- Carries one end of the cross shaft that drives a printer's two long belts.
- Stands on a milled steel pad. Datum: the pad's top, under the shaft.
- Shaft: 12 mm, axis 22.06 mm above the pad, so that the belt runs at the right height.
- Bearing: 6001, 28 mm outside and 8 mm wide, put in from the outer side. A flat cap with two M3 screws, at 13 mm out and 13 mm up or down on one diagonal, holds it.
- Pad threads: two M5, 21 mm in front of and behind the axis, 10 mm deep.
- The pulley's hub, 22 mm across, begins 0.5 mm outside the block.
- Belt drive force up to 105 N; 233 rpm; air at 70 °C.
- 300 a year.

The bearing seat's height and squareness matter more than strength, so I mill the block from 6061 and anodise it with the seat masked.

It is 20 mm wide, 56 long and 42 high. The seat is bored 28 mm and 8 mm deep from the outer face, with a 0.5 mm lead-in. Behind it a 24 mm through-hole leaves a 2 mm shoulder, which stops the outer ring and keeps clear of the inner one.

The two M5 screws pass down the full height beside the bearing, 4.25 mm from its bore. An M5 x 50 screw then reaches 8 mm into the pad. Full-height holes spare the block separate feet, so it stays a plain rectangle.

Above the seat 6 mm of metal remain and below it 8 mm, ample even if the belt's tension doubles the 105 N. The cap's M3 threads are 9 mm deep, in the corners between bore and screws.

The part in build123d (millimetres):

```python
"""Bearing block."""

import math
from build123d import *

CLEAR = {3: 3.4, 4: 4.5, 5: 5.5, 6: 6.6}  # clearance holes, ISO 273 medium
LEAD_IN = 0.5  # chamfer at the mouth of each seat
PAD_T = 10
FRAME_TOP = 1358
BELTS = {3: (0.38, 1.2, 1.28, 1.9, 1.2, 1.3), 5: (0.57, 1.75, 2.16, 3.1, 1.5, 2)}
Y_TEETH = 30
BLOCK_H = 28
END_PLATE_T = 8
BEARING_D = 28
BEARING_W = 8
PEDESTAL, PEDESTAL_SCREWS = (20, 56, 42), 21
BEARING_CAP_HOLES = 26
BEARING_CAP_DEEP = 9
BEARING_SHOULDER_D = 24
RAIL_Z = FRAME_TOP + PAD_T
BEAM_Z = RAIL_Z + BLOCK_H + END_PLATE_T
XP = (1, 0, 0)
XN = (-1, 0, 0)
YP = (0, 1, 0)
UP = (0, 0, 1)
BOTH = (-1, 1)
CUT = Mode.SUBTRACT
ON_BASE = (Align.CENTER, Align.CENTER, Align.MIN)


def at(point, way=UP, across=None):
    """The place at a point, with its z axis along way and its x axis along across."""
    return Location(Plane(origin=point, x_dir=across or (YP if way[0] else XP), z_dir=way))


def against(way):
    return tuple(-v for v in way)


def span(length, middle=0):
    return middle - length / 2, middle + length / 2


def block(xs, ys, zs, mode=Mode.ADD):
    with Locations((sum(xs) / 2, sum(ys) / 2, sum(zs) / 2)):
        Box(abs(xs[1] - xs[0]), abs(ys[1] - ys[0]), abs(zs[1] - zs[0]), mode=mode)


def boss(d, length, points=((0, 0, 0),), way=UP, mode=Mode.ADD):
    with Locations(*[at(p, way) for p in points]):
        Cylinder(d / 2, length, align=ON_BASE, mode=mode)


def drill(d, depth, points=((0, 0, 0),), way=UP):
    boss(d, depth, points, way, CUT)


def lead_ins(d, points, way):
    with Locations(*[at(p, way) for p in points]):
        Cone(d / 2 + LEAD_IN, d / 2, LEAD_IN, align=ON_BASE, mode=CUT)


def seat(d, depth, point, way, both_ends=False):
    """A bore H7 with a chamfered mouth."""
    drill(d, depth, [point], way)
    lead_ins(d, [point], way)
    if both_ends:
        lead_ins(d, [Vector(point) + Vector(way) * depth], against(way))


def pulley_radius(teeth, pitch):
    return teeth * pitch / (2 * math.pi) - BELTS[pitch][0]


BEARING_CAP_SCREWS = [(u, u) for u in span(BEARING_CAP_HOLES)]
Y_SHAFT_Z = BEAM_Z - pulley_radius(Y_TEETH, 3)

w, length, h = PEDESTAL
with BuildPart() as p:
    block(span(w), span(length), (0, h))
    seat(BEARING_D, BEARING_W, (w / 2, 0, Y_SHAFT_Z - RAIL_Z), XN)  # housing seat 6001
    drill(BEARING_SHOULDER_D, w, [(w / 2, 0, Y_SHAFT_Z - RAIL_Z)], XN)
    drill(3, BEARING_CAP_DEEP, [(w / 2, y, Y_SHAFT_Z - RAIL_Z + z) for y, z in BEARING_CAP_SCREWS], XN)
    drill(CLEAR[5], h, [(0, s * PEDESTAL_SCREWS, 0) for s in BOTH])

result = p.part
```
